Joins a gripper to the end of a robot's forearm and keeps it level.

Datum: wrist axis along y; x forward, z up.
- Forearm: 8 mm thick, y = ±4, with an end of 5 mm radius. A 4 mm brass tube stands out of it to y = 12.5; its M3 countersunk screw enters from +y, and the head ends at y = 14.1.
- Levelling rod: pivot at x = 0, z = 30, face at y = 14.2. Its tube stands in to y = 11.5, and the screw enters from −y, the head ending at y = 9.9.
- Gripper: top face at z = 25, starting at x = 10, with holes for M3 countersunk screws at x = 17, y = ±5.
- The forearm must swing from 15° up to 72° down.
- Load: 8 N down at x = 97.
- 20 a year.

Everything hangs from one side of the forearm, so the bracket is a side plate that turns a corner into a wall and a shelf.

The plate is 9.8 mm thick, from y = 4.2 to 14. That fills the 10.1 mm between the forearm and the end of the screw's head, less 0.3 mm of play, and the long hole resists sideways tilt. Above it a lug only 4 mm thick takes the levelling rod's pivot. Both holes are reamed to 4.03 mm and countersunk.

The wall crosses in front of the forearm, from x = 5.8, and starts 12 mm above the axis, so the forearm can swing behind it.

The gripper hangs under a 5 mm shelf, its screws put in from above. At the shelf's root the load makes 8 × 87 = 700 N mm. Over a section 23.5 × 5 mm that is about 7 MPa, taken as solid. The bracket is PLA, printed on its far face, so that this bending runs along the layers.

CAD program (build123d, mm):

```python
"""Wrist bracket."""

import math
from build123d import *

APEX_H = 30
CLEAR = 3.4
HEAD_D = 5.6
HEAD_LAND = 0.35
SINK_R = HEAD_D / 2 + HEAD_LAND
PIVOT_HOLE = 4.03
MOUTH = 0.3  # lead-in of the pivot holes
GAP = 0.2  # between two links
LINK_T = 4
EYE_D = 9.6
LEAD_IN = 0.4
TRIANGLE_Y = 10
FORE_T = 8
BRACKET_Y = FORE_T / 2 + GAP
BRACKET_FAR = TRIANGLE_Y + LINK_T
WALL_FROM, WALL_TO, WALL_LOW, WALL_TOP = 5.8, 10, 12, 33
SHELF_TO, SHELF_NEAR, SHELF_T = 22.5, -9.5, 5
SHELF_SCREWS = [(17, -5), (17, 5)]
BODY_TOP = 25
HIGH = (Align.CENTER, Align.CENTER, Align.MAX)
OVER = Rot(180, 0, 0)


def near(y):
    """The side plane at y, seen from -y: its x and y are the piece's x and z."""
    return Plane((0, y, 0), x_dir=(1, 0, 0), z_dir=(0, -1, 0))


def facing(x, y, z, way):
    """A place whose z axis points along +y (way 1) or -y (way -1)."""
    return Plane((x, y, z), x_dir=(1, 0, 0), z_dir=(0, way, 0)).location


def level(z):
    return Plane.XY.offset(z)


def bar(a, b, width):
    """A bar with round ends about a and b."""
    run = Vector(b) - Vector(a)
    with Locations(Vector(a) + run / 2):
        SlotCenterToCenter(run.length, width, rotation=math.degrees(math.atan2(run.Y, run.X)))


def bore(place, d, depth, mouth=LEAD_IN):
    """A hole with a chamfered mouth."""
    with Locations(place):
        Cylinder(d / 2, depth, align=HIGH, mode=Mode.SUBTRACT)
        Cone(d / 2, d / 2 + mouth, mouth, align=HIGH, mode=Mode.SUBTRACT)


def sunk(place, d, depth):
    """A hole that takes a countersunk M3 head flush."""
    bore(place, d, depth, SINK_R - d / 2)


def running(place, depth, mouth=MOUTH):
    """A reamed hole through a link, with a lead-in at both ends."""
    bore(place, PIVOT_HOLE, depth, mouth)
    bore(place * Pos(0, 0, -depth) * OVER, PIVOT_HOLE, MOUTH, MOUTH)


def pivot(place, depth):
    """A hole that runs on a brass bush and takes the head of its screw."""
    running(place, depth, SINK_R - PIVOT_HOLE / 2)


eye, step = EYE_D / 2, APEX_H - EYE_D / 2 - 2
with BuildPart() as bracket:
    with BuildSketch(near(BRACKET_FAR)):  # side plate
        Polygon((-eye, 0), (0, -eye), (WALL_TO, -eye + 2), (WALL_TO, step), (-eye, step), align=None)
        Circle(eye)
    extrude(amount=BRACKET_FAR - BRACKET_Y)
    with BuildSketch(near(BRACKET_FAR)):  # lug for the levelling rod
        bar((0, step), (0, APEX_H), EYE_D)
        with Locations((0, step)):
            Rectangle(WALL_FROM, APEX_H - step, align=(Align.MIN, Align.MIN))
    extrude(amount=LINK_T)
    with BuildSketch(near(BRACKET_FAR)):  # front wall
        Polygon((WALL_FROM, WALL_LOW), (WALL_TO, WALL_LOW), (WALL_TO, WALL_TOP - 2), (WALL_TO - 2, WALL_TOP), (WALL_FROM, WALL_TOP), align=None)
    extrude(amount=BRACKET_FAR - SHELF_NEAR)
    with BuildSketch(level(BODY_TOP)) as shelf:
        Polygon((WALL_TO, SHELF_NEAR), (SHELF_TO, SHELF_NEAR), (SHELF_TO, -SHELF_NEAR), (SHELF_TO - SHELF_NEAR - BRACKET_FAR, BRACKET_FAR), (WALL_TO, BRACKET_FAR), align=None)
        fillet(shelf.vertices().group_by(Axis.X)[-1], 4)
    extrude(amount=SHELF_T)
    pivot(facing(0, BRACKET_FAR, 0, 1), BRACKET_FAR - BRACKET_Y)
    pivot(facing(0, TRIANGLE_Y, APEX_H, -1), LINK_T)
    for x, y in SHELF_SCREWS:
        sunk(Pos(x, y, BODY_TOP + SHELF_T), CLEAR, SHELF_T)

result = bracket.part
```
